A quadcopter's front left arm is an ABS channel, open below. Your part closes it and helps it carry 6.5 N upward at the motor. Origin on the hinge axis, x toward the motor, z up, mm.

The arm's lower edge is at z 2.5. There it is 12 across round the hinge, 11 wide at the neck and 13.4 beyond a slanted step (x 15.5 at y +6.7, x 21.7 at y -6.7), with a round end 20.8 across at x 76. Its hinge sleeve is 7.6 across and reaches down to z 1.15. Two 3.2 bosses with 1.1 holes end at z 2.2, at x 27.1 and 57.

Round the hinge a body shelf reaches z 1.0. A body wall at y +5.53, x 3.6 to 9, must stop the arm, not your part. A sprung plunger, 2.0 across with a 2.8 collar, points down at (5.7, 1.3) and must stay in.

Four motor screws with 3.2 heads, on a 9 square at x 76, need a driver, and the motor blows air down. Nothing below z 0: a propeller folds under it. 200,000 a year.

Closing the channel makes a box, but only if the two pieces cannot slide on each other. A collar rises to z 3.5 round each of the arm's bosses, with 0.15 mm of play on the diameter. That is too loose to make the box: 6.5 N would slide unclamped pieces only about 0.07 mm between the bosses. So the collars locate the part and catch it only at about twice that load, and the screws' clamp must stop the sliding. That takes about 18 N at each boss, or 60 N of clamp at a friction of 0.3. Under a 2.7 mm head on a 1.6 mm hole, 60 N is 16 MPa, and ABS creeps under that, so whether the clamp lasts is still to be tested. If it does not, glue along the rims must hold the two pieces together. A 1.4 mm screw goes up through each collar, its head sunk 1.25 mm so that the underside stays flat for the propeller.

The part is a shallow ABS tray, injection moulded, with 1.0 mm floor and walls. At the neck it becomes a plate from z 1.15 to 2.5, which clears the shelf by 0.15 mm. Its +y edge lies at 5.3 mm there, behind the arm's side, so the stop meets the arm alone.

A 2.1 mm hole guides the plunger and is too small for its collar. Four 3.6 mm holes under the motor screws do two jobs: they admit the driver and let the cooling air out.

The part in CadQuery (millimetres):

```python
"""Front left undercover."""

import math
import cadquery as cq

WALL = 1.0
CLEAR = 1.6
HEAD_ROOM = 3.1
BOSS, POST = 3.2, 5.2  # a boss takes a screw's thread, a hollow post its head
LENGTH, FOOT, NECK_FOOT, STEP, SKEW = 76.0, 6.7, 5.5, 18.6, 0.46
ARM_SEAM = 2.5
ROOT_Z = 1.15
RING_R = 6.0
SLEEVE = 7.6
COVER_HEAD, COVER_COLLAR = 1.25, 3.5  # the undercover's screws sink so deep; collars this high key it to the arm's bosses
CUP_R = 10.4
MOTOR_VENT = 3.6
DETENT = (5.7, -1.3)
PLUNGER_PLAY = 0.1
PLUNGER_D = 2.0
MOTOR_HOLES = 9.0


def shank(foot, start, end, inset=0.0):
    """A limb's outline from its slanted root to its end, with each side moved inward."""
    foot, start, end = foot - inset, start + inset * math.hypot(1, SKEW), end - inset
    return [(start - SKEW * foot, -foot), (end, -foot), (end, foot), (start + SKEW * foot, foot)]


def cover_body(wall=0.0):
    limb = (FOOT - wall, STEP + 1.2 * wall, LENGTH)
    height = ARM_SEAM - wall
    cup = cq.Solid.makeCone(CUP_R - wall - 0.25, CUP_R - wall, height, cq.Vector(LENGTH, 0, wall))
    return (
        cq.Workplane("XY", origin=(0, 0, wall))
        .polyline(shank(*limb, inset=0.2)).close()
        .workplane(offset=height)
        .polyline(shank(*limb)).close()
        .loft(ruled=True)
        .union(cq.Workplane(obj=cup))
    )


def pegs(points, d, z0, z1):
    """Bosses or cored holes along z, d across."""
    return cq.Workplane("XY", origin=(0, 0, z0)).pushPoints(points).circle(d / 2).extrude(z1 - z0)


cover_screws = [(STEP + 8.5, 0), (LENGTH - 19, 0)]
motor_holes = [(LENGTH + a * MOTOR_HOLES / 2, b * MOTOR_HOLES / 2) for a in (1, -1) for b in (1, -1)]

# set back on one side, so that the stop bears on the arm
neck = cq.Workplane("XY", origin=(0, 0.1, ROOT_Z)).box(
    STEP + 5, 2 * (NECK_FOOT - 0.1), ARM_SEAM - ROOT_Z, centered=(False, True, False)
)

part = (
    cover_body()
    .union(neck)
    .union(pegs([(0, 0)], 2 * RING_R, ROOT_Z, ARM_SEAM))
    .cut(cover_body(WALL))
    .cut(pegs([(0, 0)], SLEEVE + 0.15, 0, ARM_SEAM))
    .cut(pegs([DETENT], PLUNGER_D + PLUNGER_PLAY, 0, ARM_SEAM))
    # these let the cooling air out, and a driver in to the motor's screws
    .cut(pegs(motor_holes, MOTOR_VENT, 0, WALL))
    .union(pegs(cover_screws, POST + 0.1, WALL, COVER_COLLAR))
    .cut(pegs(cover_screws, HEAD_ROOM - 0.1, 0, COVER_HEAD))
    .cut(pegs(cover_screws, CLEAR, 0, ARM_SEAM))
    .cut(pegs(cover_screws, BOSS + 0.15, ARM_SEAM - 0.3, COVER_COLLAR))
)

result = part.mirror("XZ")
```
